Each of a drone's two landing legs is one carbon tube, held between two frame plates. This part joins them.

Datum: the point where the leg's axis crosses the middle of the frame.

- Plates: 37 mm apart, with 4.5 mm holes 18.5 mm fore and aft of the datum. The lower plate's lie 5 mm outboard of it, the upper's 5 mm inboard.
- Tube: 25 mm outside, 23 inside, splayed 21° outward. It enters from below and ends 12.1 mm above the datum along its axis. Its end has a notch 2.55 mm wide and 3 mm deep on the outboard side.
- The tube must not turn, or the skid would point askew.
- Hard landing: 330 N along the tube and 47 N m of bending at the lower plate.
- The leg is replaced from outside, through a 12 mm hole in the drone's flank. The hole's centre lies 34.3 mm outboard of the datum, 9 mm above it and 17.5 mm to one side: aft on the left leg, forward on the right.
- 200 a year.

Landing pushes the tube upward again and again, and a clamp alone could creep. The bore therefore narrows from 25.1 to 22 mm and forms a shoulder. On the tube's 75 mm² end, 330 N is only 4.4 MPa.

About 32 mm of bore resists the bending. The peak side pressure, 6 × 47,000/(25 × 32²), is about 11 MPa.

A 1.5 mm slit frees one jaw, and a single M4 screw closes it. The screw's head faces outboard, toward the hole in the flank, so a leg is changed without opening the frame. A 2.5 mm dowel under the shoulder enters the tube's notch and sets its direction.

The end faces lean 21° from square to the bore and lie flat on the plates, with two M4 threads in each.

I mill it from 6061 aluminium: outline and bore along the leg first, then the faces on an angle plate.

The model, in CadQuery:

```python
"""Leg holder. Along the leg, from the middle of the frame; its end faces lie on the plates."""

import math
import cadquery as cq

ARM_Z = 380
M4_CLEAR = 4.5
KEY_PIN = (2.5, 6)
KEY_AT = 1.4
FRAME_GAP = 37
TUBE_D = 25
TUBE_SEAT = TUBE_D + 0.1  # bores that a tube slides into
SLIT_W = 1.5
FOOT_D = 32
LEG_SPLAY, LEG_START, LEG_L = 21, 13, 389
LEG_REACH = (ARM_Z - FOOT_D / 2) / math.cos(math.radians(LEG_SPLAY))  # to the middle of the frame
LEG_TOP = LEG_START + LEG_L - LEG_REACH  # the holder's shoulder, which takes the landing loads
HOLDER_D, HOLDER_LUGS, HOLDER_FILLET, HOLDER_SHOULDER_D, HOLDER_LEAD_IN = 31, (11, 46), 7.5, 22, 0.5  # a slit clamp inside the hull
HOLDER_SCREW, HOLDER_CLAMP, HOLDER_SLIT_END = (5, 18.5), (17.5, -4), 6  # x and y of the plates' screws; y and z of the clamp screw


def turned(points):
    """A solid of revolution from (along, diameter) pairs, about Z."""
    return cq.Workplane("XZ").polyline([(d / 2, at) for at, d in points]).close().revolve(360, (0, 0), (0, 1))


def tapped(d, depth):
    """A blind thread at its major diameter over the tap drill's hole, down from z = 0."""
    pitch = {3: 0.5, 4: 0.7}[d]
    core, floor = d - pitch, depth + 4 * pitch
    return turned([(0, 0), (0, d), (-depth, d), (-depth, core), (-floor, core), (-floor - 0.18 * core, 0)])


def holder_body():
    r, x, y = HOLDER_D / 2, HOLDER_LUGS[0] / 2, HOLDER_LUGS[1] / 2
    root = math.sqrt(r**2 - x**2)  # where the lugs leave the round
    middle = math.atan2(root, x) / 2
    return (
        cq.Workplane()
        .moveTo(r, 0)
        .lineTo(r, y)  # the clamp's ear
        .lineTo(-x, y)
        .lineTo(-x, root)
        .threePointArc((-r, 0), (-x, -root))
        .lineTo(-x, -y)
        .lineTo(x, -y)
        .lineTo(x, -root)
        .threePointArc((r * math.cos(middle), -r * math.sin(middle)), (r, 0))
        .close()
        .extrude(FRAME_GAP, both=True)
        .edges("|Z")
        .filter(lambda e: abs(abs(e.Center().y) - root) < 1e-4)
        .fillet(HOLDER_FILLET)
        .edges("|Z")
        .filter(lambda e: abs(abs(e.Center().y) - y) < 1e-4)
        .fillet(2)
    )


def holder_mouth():
    """Where the bore comes out of the lower face."""
    slant = math.radians(LEG_SPLAY)
    along, across = TUBE_SEAT / 2 / math.cos(slant), TUBE_SEAT / 2
    wide, narrow = HOLDER_LEAD_IN + 0.5, -HOLDER_LEAD_IN
    return (
        cq.Workplane(origin=(FRAME_GAP / 2 * math.tan(slant), 0, HOLDER_LEAD_IN - wide - FRAME_GAP / 2))
        .ellipse(along + wide, across + wide)
        .workplane(offset=wide - narrow)
        .ellipse(along + narrow, across + narrow)
        .loft(combine=False)
    )


def upright(tool, flip=0):
    return tool.rotate((0, 0, 0), (0, 1, 0), LEG_SPLAY + flip)


holder = (
    holder_body()
    .intersect(upright(cq.Workplane().box(100, 100, FRAME_GAP)))
    .cut(cq.Workplane().circle(HOLDER_SHOULDER_D / 2).extrude(2 * FRAME_GAP, both=True))
    .cut(cq.Workplane(origin=(0, 0, LEG_TOP)).circle(TUBE_SEAT / 2).extrude(-2 * FRAME_GAP))
    .cut(upright(holder_mouth()))
)
for flip in (0, 180):
    for way in (1, -1):
        screw = tapped(4, 7).translate((-HOLDER_SCREW[0], way * HOLDER_SCREW[1], FRAME_GAP / 2))
        holder = holder.cut(upright(screw, flip))

# frees the jaw from the lug
slit = (
    cq.Workplane()
    .box(SLIT_W, HOLDER_LUGS[1], 2 * FRAME_GAP, centered=(False, False, True))
    .translate((HOLDER_LUGS[0] / 2, HOLDER_SLIT_END, 0))
)
clamp = cq.Workplane("YZ", origin=(HOLDER_LUGS[0] / 2, *HOLDER_CLAMP))
holder = (
    holder.cut(slit)
    .cut(clamp.circle(2).extrude(-HOLDER_D / 2, combine=False))
    .cut(clamp.circle(M4_CLEAR / 2).extrude(HOLDER_D / 2, combine=False))
    .cut(cq.Workplane("YZ", origin=(0, 0, LEG_TOP - KEY_AT)).circle(KEY_PIN[0] / 2).extrude(HOLDER_D))
)

result = holder
```
